Six of these carry the equipment tray in a small boat and take its heat to the water below. The tray and its load weigh about 2 kg, and each post must pass 4 W with only a few kelvin lost along it.

Heights are from the hull's outer bottom face, upward. The skin reaches to 1.3 mm, foam to 25.4, and the floor of the dry equipment room to 27. Skin and floor each have a 20.5 mm hole, up to 0.1 mm out of line. The part enters from below while the hull's adhesive is wet, and helps to line the layers up. The tray's underside sits at 31 mm. The tray is 1.52 mm thick and is held by an M4 × 10 screw with a 0.8 mm washer.

Under the hull there is room 60 mm across and 10 mm deep. The lower end lives in sea water, and none may get past. 300 a year.

Heat decides the material. A solid aluminium shank 20.1 mm across has 317 mm² of section. Over 31 mm that is 0.031 / (167 × 0.000317) = 0.59 K/W, or 2.4 K at 4 W. Stainless steel would lose about ten times as much.

The bare end of the shank would give the water little surface, so a flange 48 mm across and 3 mm thick offers 1,940 mm² on its face and the lower half of its round rim. The same flange seats on the hull and gives the adhesive a broad ring to seal.

The shank has 0.4 mm of play in its holes. That takes up their error and leaves room for adhesive, yet still dowels the layers. A 1 mm lead-in helps it find the upper hole.

The M4 thread is 10 mm deep, and the screw uses 7.7 mm of it. The hole is blind, with about 21 mm of metal below it, so it opens no way for water.

The post is turned from 6061-T6 bar, parted off behind the flange and hard-anodised against the sea, with a coat 0.05 mm thick. Half of the coat grows outward, which would narrow the thread's pitch diameter by 0.1 mm and could bind the screw. The thread is therefore plugged in the bath and stays bare, in the dry room.

The flange's 3 mm rim is a full round of 1.5 mm radius. A square rim would have two sharp corners in the sea. A hard coat cracks and chips there, and the metal under it would pit. The round leaves a flat seat 45 mm across, so the adhesive still has a ring 12 mm wide about the hole.

The model, in build123d:

```python
"""Cooling post. Carries the tray and leads its heat to a flange in the sea; the hole is blind."""

import math
from build123d import *

BOTTOM_Z = 170
WELL_FLOOR_Z = 197
POST_HOLE = 20.5
FITTING_PLAY = 0.4
LEAD_IN = 1
POST_D = POST_HOLE - FITTING_PLAY
POST_FLANGE, POST_DRILL_DEPTH = (48, 3), 12
POST_RIM = POST_FLANGE[1] / 2  # a full round: the hard coat would chip at sharp corners
TRAY_Z = 4


def profile(rim, *points):
    """A half section (radius, z), to be revolved about Z; an arc joins the rim's three points."""
    with BuildSketch(Plane.XZ) as section:
        with BuildLine():
            ThreePointArc(*rim)
            Polyline(rim[2], *points, rim[0])
        make_face()
    return section.sketch


def drill_point(d, angle=118):
    return d / 2 / math.tan(math.radians(angle / 2))


r, flange, top = POST_D / 2, POST_FLANGE[0] / 2, WELL_FLOOR_Z + TRAY_Z - BOTTOM_Z
floor = top - POST_DRILL_DEPTH
rim = ((flange - POST_RIM, -POST_FLANGE[1]), (flange, -POST_RIM), (flange - POST_RIM, 0))
with BuildPart() as post:
    revolve(profile(rim, (r, 0), (r, top - LEAD_IN), (r - LEAD_IN, top), (2, top), (2, floor + 2), (1.65, floor + 2), (1.65, floor), (0, floor - drill_point(3.3)), (0, -POST_FLANGE[1])))

result = post.part
```
